- Tells an inductive switch that the hand-operated door of a vacuum box is shut.
- Datum: the door's sealing face, its free edge and its lower end. The door is 304L, 20 thick, and its sealing face is milled after all else is attached.
- The switch stays on the box. With the door shut, its sensing face looks outward, 5 mm in front of the level of the sealing face. It spans 1 to 29 mm beyond the door's edge and 258 to 318 mm in height.
- It trips when metal covers at least 12 mm of its height at a distance of 3 mm.
- The door turns by 120° on a hinge about 310 mm from the switch, and moves straight away from it at first.
- Room air; no load but an occasional knock.
- Needed: 20 a year, one per furnace.

A small plate on the door's free edge is enough, since the door itself moves it to and from the switch.

The plate is 29 x 30 x 6 mm. It reaches 29 mm out from the edge and so spans the switch's full width. In height it covers 30 mm where 12 would trip the switch. It also lies 15 mm inside both ends of the sensing face, so an error in height when it is attached does no harm.

Its near face lies 8 mm in front of the door's sealing face, which gives the 3 mm distance. This also keeps the weld on the door's edge, away from the face that is milled later.

At 310 mm from the hinge, one degree of opening adds 5.4 mm to the gap, so a door left ajar is noticed early.

It is laser cut from 304L, like the door it is welded to, and needs no bend or hole.

The part in build123d (millimetres):

```python
"""Door flag. With the door shut it stands 3 from the inductive switch and covers 30 of it.

Origin: on the door's free edge, 8 in front of its sealing face and 288 above its lower end; x points outward from the box, y away from the edge, z up.
"""

from build123d import *

PLANES = {"X": Plane.YZ, "Y": Plane.XZ, "Z": Plane.XY}


def pad(sketch, a, b, axis="Z", mode=Mode.ADD):
    """Extrudes a sketch from a to b along the axis."""
    low, high = sorted((a, b))
    plane = PLANES[axis].offset(-high if axis == "Y" else low)
    extrude(plane * sketch, high - low, dir=plane.z_dir, mode=mode)


def block(u, v, w, r=0, axis="Z", mode=Mode.ADD):
    """A rectangle over the spans u and v, with corner radius r, extruded over w; one number is a centred size."""
    u, v, w = (s if isinstance(s, tuple) else (-s / 2, s / 2) for s in (u, v, w))
    with BuildSketch(mode=Mode.PRIVATE) as s:
        with Locations((sum(u) / 2, sum(v) / 2)):
            Rectangle(abs(u[1] - u[0]), abs(v[1] - v[0]))
        if r:
            fillet(s.vertices(), r)
    pad(s.sketch, *w, axis, mode)


with BuildPart() as p:
    block((0, 29), 30, (0, 6), axis="X")

result = p.part
```
